Thirty times a year, a welded vacuum chamber 400 mm wide and 490 mm deep inside needs a floor that also carries the guides of its drawer door. Measured from the door's sealing face and the chamber's middle plane, the floor meets the door flange at 25 mm, flush inside, and 20 mm side and back walls stand on it; an 83.9 mm pump stub enters at 343 mm on the middle, under a screen with four M4 screws on a 110 mm circle; four guide blocks, centred at 66 and 175 mm, start 157 mm to each side, with M8 screws at 189 mm, 30 mm apart; four stands have M8 screws at 125 and 465 mm, 130 mm to each side. It bears the atmosphere, oxygen and hydrogen plasma at up to 60 °C, and 3.8 kN pulling down at one drawer rod, 232 mm from the middle, and the rods must run square to the sealing face.

Vacuum, welding and drawer guides meet in this plate. It is milled from 25 mm aluminium 5083, which welds well, and hard anodised against the plasma. The guide blocks sit in seats 1.5 mm deep whose shoulders, 157 mm from the middle, line them up. The seats are cut after welding, in one set-up with the sealing face, because welding would pull them out of square. Over the remaining 23.5 mm the atmosphere causes 0.376 × 0.101 × (400/23.5)² = 11 MPa. A block's inner edge acts as a pivot, so each of its two screws is pulled with 3.8 × 75/32 / 2 = 4.5 kN. Their M8 threads are 14.5 mm deep and blind; the drill's point stops 3 mm short of the vacuum. The pump hole is 84 mm. The upper front edge has a 6 mm bevel, since a seam that is flush inside offers no corner for the weld.

CAD program (CadQuery, mm):

```python
"""Chamber floor. The finished part's origin lies on its underside, on the chamber's middle plane and 245 mm behind the door's sealing face; y points to the back, z up into the chamber."""

import math
import cadquery as cq

SIDES = (-1, 1)
PITCH = {3: 0.5, 4: 0.7, 5: 0.8, 6: 1, 8: 1.25, 10: 1.5, 12: 1.75, 16: 2}
FRAME_Y = 656
CENTRE_Y = FRAME_Y / 2
DATUM = cq.Vector(-155, -15, 1175)
ROOM, ROOM_DEEP = 400, 490
WALL, SLAB = 20, 25  # sides and back; floor, ceiling, flange and door
WELD_BEVEL = 6
HALF = ROOM / 2
OUT_X, OUT_Y, OUT_Z = HALF + WALL, ROOM_DEEP + WALL, HALF + SLAB
BUSH_Y = (66, 175)
GUIDE_X = (157, 270)
GUIDE_SCREW_X = 189
GUIDE_SCREWS = 30
GUIDE_SEAT, GUIDE_SEAT_X, GUIDE_SEAT_Y, GUIDE_SEAT_R = 1.5, (GUIDE_X[0], OUT_X + 10), (SLAB + 7, 210), 4  # the blocks' seats in the floor
GUIDE_TOP = GUIDE_SEAT - OUT_Z
BEARER_X = 130
STAND_Y = (125, 465)
TABLE_Y = ROOM_DEEP / 2
PORT_Y = CENTRE_Y - DATUM.y
PORT_SEAT = 84
PORT_SCREEN_SCREWS = 110


def circle_of(count, d, at):
    turns = [2 * math.pi * k / count for k in range(count)]
    return [(at[0] + d / 2 * math.cos(a), at[1] + d / 2 * math.sin(a), at[2]) for a in turns]


def span(middle, size):
    return middle - size / 2, middle + size / 2


def mean(ends):
    return (ends[0] + ends[1]) / 2


def extent(ends):
    return abs(ends[1] - ends[0])


def tapped(body, m, at, way, deep):
    """Blind tapped holes, up (way 1) or down (way -1); the drill goes three pitches further."""
    core, end = round(m - PITCH[m] + 0.01, 1), deep + 3 * PITCH[m]
    profile = [(0, 0), (m, 0), (m, deep), (core, deep), (core, end), (0, end + 0.3 * core)]
    tool = (
        cq.Workplane("XZ")
        .polyline([(d / 2, way * z) for d, z in profile])
        .close()
        .revolve(360, (0, 0, 0), (0, 1, 0))
    )
    for place in at:
        body = body.cut(tool.translate(place))
    return body


FLOOR_AT = cq.Vector(0, TABLE_Y, -OUT_Z)
GUIDE_BOLTS = [(s * GUIDE_SCREW_X, y, GUIDE_TOP) for s in SIDES for middle in BUSH_Y for y in span(middle, GUIDE_SCREWS)]
STANDS = [(s * BEARER_X, y, -OUT_Z) for s in SIDES for y in STAND_Y]

floor = (
    cq.Workplane("XY", origin=(0, SLAB, -OUT_Z))
    .box(2 * OUT_X, OUT_Y - SLAB, SLAB, centered=(True, False, False))
    .edges("<Y and >Z")
    .chamfer(WELD_BEVEL)
)
floor = floor.cut(cq.Workplane("XY", origin=(0, PORT_Y, -OUT_Z)).circle(PORT_SEAT / 2).extrude(SLAB))
floor = tapped(floor, 4, circle_of(4, PORT_SCREEN_SCREWS, (0, PORT_Y, -HALF)), -1, 9)
for s in SIDES:  # cut after welding, in one set-up with the sealing face; their shoulders line the guide blocks up
    seat = (
        cq.Workplane("XY", origin=(s * mean(GUIDE_SEAT_X), mean(GUIDE_SEAT_Y), -OUT_Z))
        .box(extent(GUIDE_SEAT_X), extent(GUIDE_SEAT_Y), GUIDE_SEAT, centered=(True, True, False))
        .edges("|Z")
        .fillet(GUIDE_SEAT_R)
    )
    floor = floor.cut(seat)
floor = tapped(floor, 8, GUIDE_BOLTS, 1, 16 - GUIDE_SEAT)
floor = tapped(floor, 8, STANDS, 1, 16)

result = floor.translate(FLOOR_AT * -1)
```
